A drone's flight controller must be shielded from rotor vibration, which lies at about 36 Hz in hover. This part carries it on soft mounts above the deck.

Requirements, from the centre of the mounts:
- Four gel mounts at (±42, ±112) mm, each with an M4 thread, 15 mm across and 0.5 N/mm stiff.
- Flight controller, 54 × 76 mm, 90 g, centred at (0, −10), held by tape.
- Satellite receiver, 54 × 40 mm, 45 g, centred at (0, 75), held by tape.
- Leads leave the units to left and right and drop to the deck 18 mm below. They need a free way down beside the units.
- The loaded platform should bounce below 18 Hz.
- Dry space under a canopy; 60 a year.

Four mounts give 2 N/mm together. A 2 mm phenolic laminate plate of 104 × 244 mm, with its cut-outs, would weigh about 56 g, so the sprung mass would be about 0.19 kg. The bounce frequency would be √(2,000/0.19)/2π, about 16 Hz, less than half the rotor speed.

Its rocking would miss that mark. The load's radius of gyration would be only about 20 mm across the plate and 56 mm along it, while the mounts stand 42 and 112 mm out. The laminate would therefore rock at about 16 × 42/20 = 34 Hz and 16 × 112/56 = 32 Hz, almost the rotor speed, and would amplify rocking instead of shielding the flight controller from it. So the plate is 2 mm stainless steel 304, cut to the same outline. It weighs about 0.32 kg, the sprung mass is 0.45 kg and the bounce falls to 10.6 Hz. The radii of gyration grow to about 23 and 67 mm, so the plate rocks at 10.6 × 42/23 = 19 Hz and 10.6 × 112/67 = 18 Hz, well below the 36/√2 = 25 Hz under which the mounts begin to shield. Weights on the laminate would not do instead: between its mounts it bends about as easily as they give, and weights at its ends would bring that bending close to the rotor speed.

The mounts fix the outline: their holes sit 10 mm in from each edge. Between them the plate need not be so wide. A long round-ended recess on each side narrows it to 74 mm, which still carries the 54 mm units and lets their leads drop straight to the deck.

The steel sheet is flat, gives the tape a smooth face, and is laser-cut in one setting. The four holes are 4.5 mm for M4 screws.

CAD program (CadQuery, mm):

```python
"""Avionics tray."""

import cadquery as cq

CLEAR = {3: 3.4, 4: 4.5, 5: 5.5, 6: 6.6, 8: 9}  # ISO 273 medium holes
DAMPERS = [(x, y) for x in (-42, 42) for y in (-112, 112)]
TRAY_W = 104
TRAY_L = 244
TRAY_T = 2  # stainless steel 304: its mass keeps the tray's rocking well below the rotors' speed


def both(half):
    return (-half, half)


def make_avionics_tray():
    return (
        cq.Workplane("XY")
        .box(TRAY_W, TRAY_L, TRAY_T, centered=(True, True, False))
        .edges("|Z")
        .fillet(10)
        .faces(">Z")
        .workplane(origin=(0, 0, 0))
        .pushPoints([(x, 0) for x in both(TRAY_W / 2 + 5)])
        .slot2D(TRAY_L - 60, 40, 90)  # room for the leads
        .cutThruAll()
        .pushPoints(DAMPERS)
        .hole(CLEAR[4])
    )


result = make_avionics_tray()
```
